What it does: joins a turning hollow shaft to a rotary hose fitting, airtight, and carries the flag that marks zero angle.

Heights are counted from the shaft's top end.
- Shaft: 4.97 mm across, narrowing to 4.57 mm over the last 0.6 mm, 2 mm bore. Two flats, 0.2 mm deep and 3 mm long, centred 4.2 mm below the end, 90 degrees apart.
- A 5 x 1 mm O-ring seals on the shaft 1.5 mm below the end.
- The motor's fixed top lies 7 mm below the end.
- Flag: 0.6 mm sheet with a D-shaped hole, 6.92 mm across, flat 3.11 mm from the axis. Its underside must run 4.8 mm above the end, without setting. It is glued to the collar.
- Fitting: M5 male thread, 3.5 mm long, with a gasket 7.8 mm across and 0.5 mm thick. Tightened to 0.5 N m; this must not turn the flag.
- Nearest fixed part beside it: 7.4 mm from the axis.
- Air from -60 kPa to 0.1 MPa, 600 rpm, drag 0.012 N m.
- 400 needed each year.

Height without setting means that the collar needs a stop. Its 5 mm socket is 6 mm deep and ends on a step, where the bore narrows to 4.2 mm; that step lands on the shaft's end and fixes the flag's seat.

I turn it from brass rod, which cuts and taps cleanly. The hub is 10.5 mm across, so two M2.5 set screws have 2.75 mm of thread over the shaft's flats. Above it the collar tapers to an 8 mm neck. The O-ring's groove, 6.6 mm across, lies beyond the set screw holes, so they can't leak, and squeezes the cord by 18%.

On top stands a 6.8 mm pilot with one flat, which centres and keys the flag. It is 0.8 mm high, 0.2 mm more than the flag, so the gasket bears on the pilot alone and tightening the fitting doesn't drag the flag round. Nor does the gasket hold it: loose, the flag could lift 0.2 mm and turn over 2 degrees either way on its flat, so it is glued down. The M5 port is threaded 4.5 mm deep.

The part in FreeCAD (millimetres):

```python
"""Collar. Joins the shaft to the swivel, and centres and keys the flag.

Origin on the axis at the collar's lower end, 6 mm below the shaft's top end; z points up.
Names that end in _Z are heights over the motor's mounting face, 46.5 mm below the shaft's top end."""

import math

import FreeCAD as App
import Part
from FreeCAD import Vector

LEAD_IN = 0.3
EDGE_BREAK = 0.3
SHAFT_D = 5
SHAFT_TOP_Z = 46.5
GROOVE_D = 6.6
GROOVE_W = 1.3
COLLAR_SEAL_Z = SHAFT_TOP_Z - 1.5
COLLAR_Z, COLLAR_L = 40.5, 10.8
HUB_D, HUB_L, TAPER_L, NECK_D = 10.5, 4, 1, 8
SET_SCREW_D = 2.5
SET_SCREW_Z = 42.3
SET_SCREW_ANGLES = (180, 90)  # degrees from +X towards +Y; the flag's flat faces +X
FLAG_PILOT_D = 6.8
FLAG_PILOT_H = 0.8
FLAG_FLAT_R = 3.05
PORT_D, PORT_PITCH, PORT_THREAD_L = 5, 0.8, 4.5  # M5 pneumatic port, ISO 16030
COLLAR_SOCKET_L = SHAFT_TOP_Z - COLLAR_Z  # it stops on the shaft's end, which puts the flag's underside 4.8 mm above that end


def half_section(*points):
    """The half section of a round piece, from (diameter, z) corners."""
    corners = [Vector(d / 2, 0, z) for d, z in points]
    return Part.Face(Part.makePolygon(corners + corners[:1]))


COLLAR_PROFILE = [(HUB_D - 2 * EDGE_BREAK, 0), (HUB_D, EDGE_BREAK), (HUB_D, HUB_L), (NECK_D, HUB_L + TAPER_L),
                  (NECK_D, COLLAR_L), (FLAG_PILOT_D, COLLAR_L), (FLAG_PILOT_D, COLLAR_L + FLAG_PILOT_H)]

top, core_d = COLLAR_L + FLAG_PILOT_H, PORT_D - PORT_PITCH
collar = half_section((core_d, 0), *COLLAR_PROFILE, (core_d, top)).revolve(Vector(0, 0, 0), Vector(0, 0, 1), 360)
collar = collar.cut(Part.makeBox(NECK_D, NECK_D, FLAG_PILOT_H, Vector(FLAG_FLAT_R, -NECK_D / 2, COLLAR_L)))
collar = collar.cut(Part.makeCylinder(SHAFT_D / 2, COLLAR_SOCKET_L))
collar = collar.cut(Part.makeCone(SHAFT_D / 2 + LEAD_IN, SHAFT_D / 2, LEAD_IN))
collar = collar.cut(Part.makeCylinder(PORT_D / 2, PORT_THREAD_L, Vector(0, 0, top - PORT_THREAD_L)))
collar = collar.cut(Part.makeCylinder(GROOVE_D / 2, GROOVE_W, Vector(0, 0, COLLAR_SEAL_Z - COLLAR_Z - GROOVE_W / 2)))
for angle in SET_SCREW_ANGLES:
    outward = Vector(math.cos(math.radians(angle)), math.sin(math.radians(angle)), 0)
    collar = collar.cut(Part.makeCylinder(SET_SCREW_D / 2, HUB_D, Vector(0, 0, SET_SCREW_Z - COLLAR_Z), outward))

result = collar.removeSplitter()
Part.show(result)
```
